Two cable bundles, 16 and 18.5 mm thick, rise through the hollow swing axis of a welding robot and twist below this point as the robot turns 170° each way. This part holds them above the mouth, so that the twist stays below and neither bundle rubs on the 45 mm throat. Measured from the swing axis, two posts stand at x = ±35, y = −12 mm; their tops are 4 mm above the throat's rim and have M6 threads 14 mm deep. The bundles are laid in from the +y side after the part is mounted, and a separate cap then closes over them. Spatter dust reaches the place, and 1,500 are needed a year.

Laying the bundles in sideways means an open-faced block, split through the middle of both cables. The split lies at y = −3 mm, with half-round seats of 16 and 18.5 mm at x = −11 and 9.5. The farthest cable edge is then 11.4 + 8 = 19.4 mm from the axis, 3 mm inside the throat's 22.5 mm radius.

The block is 84 × 18 × 18 mm, sawn from 6061 flat bar. Its 18 mm height gives the cables a long grip without a sharp pinch, and 8.75 mm of metal remains behind the larger seat. Two 6.6 mm holes drop onto the posts. The cap's two M3 threads enter the split face outside the seats, 10 mm deep. Only the seats need milling, so bar stock suits better than a casting. Tumbling takes the burrs off the edges that touch the cables, and anodising protects the surface.

The part in FreeCAD (millimetres):

```python
"""Swing clamp."""

import math
import FreeCAD as App
import Part
from FreeCAD import Vector

UP = Vector(0, 0, 1)
RIGHT = Vector(0, 1, 0)
PITCH = {3: 0.5}
TAP_DRILL = {3: 2.5}
CLEARANCE = {6: 6.6}
DRILL_POINT = 140


def tapped(point, size, depth):
    """A tapped hole that opens to the right. A blind tapped hole is drilled three pitches deeper than its thread."""
    radius, core = size / 2, TAP_DRILL[size] / 2
    drilled_depth = depth + 3 * PITCH[size]
    tip = drilled_depth + core / math.tan(math.radians(DRILL_POINT / 2))
    profile = [
        (0, 0.5),
        (radius, 0.5),
        (radius, -depth),
        (core, -depth),
        (core, -drilled_depth),
        (0, -tip),
    ]
    corners = [point + Vector(r, y, 0) for r, y in profile]
    face = Part.Face(Part.makePolygon(corners + corners[:1]))
    return face.revolve(point, RIGHT, 360)


def clear(point, size, depth):
    """A clearance hole that goes up through the part from point."""
    return Part.makeCylinder(CLEARANCE[size] / 2, depth + 1, point - UP * 0.5, UP)


SWING_CLAMP_POSTS = [(-35, -12), (35, -12)]
SWING_CLAMP_HEIGHT = 18
SWING_CLAMP_BORES = [(-11, -3), (9.5, -3)]

BUNDLE = 15
WELDING_LEAD = 18.5
SWING_CLAMP_SPLIT = SWING_CLAMP_BORES[0][1]
SWING_CLAMP_BAR = (-42, SWING_CLAMP_SPLIT - 18, 42, SWING_CLAMP_SPLIT)
SWING_CAP_SCREWS = [(x, SWING_CLAMP_HEIGHT / 2) for x in (-23.5, 22.5)]

x0, y0, x1, y1 = SWING_CLAMP_BAR
blank = Part.makeBox(x1 - x0, y1 - y0, SWING_CLAMP_HEIGHT, Vector(x0, y0, 0))

holes = [
    Part.makeCylinder(d / 2, SWING_CLAMP_HEIGHT + 1, Vector(x, y, -0.5), UP)
    for (x, y), d in zip(SWING_CLAMP_BORES, (BUNDLE + 1, WELDING_LEAD))
]
holes += [clear(Vector(x, y, 0), 6, SWING_CLAMP_HEIGHT) for x, y in SWING_CLAMP_POSTS]
holes += [tapped(Vector(x, SWING_CLAMP_SPLIT, z), 3, 10) for x, z in SWING_CAP_SCREWS]

result = blank.cut(holes)
Part.show(result)
```
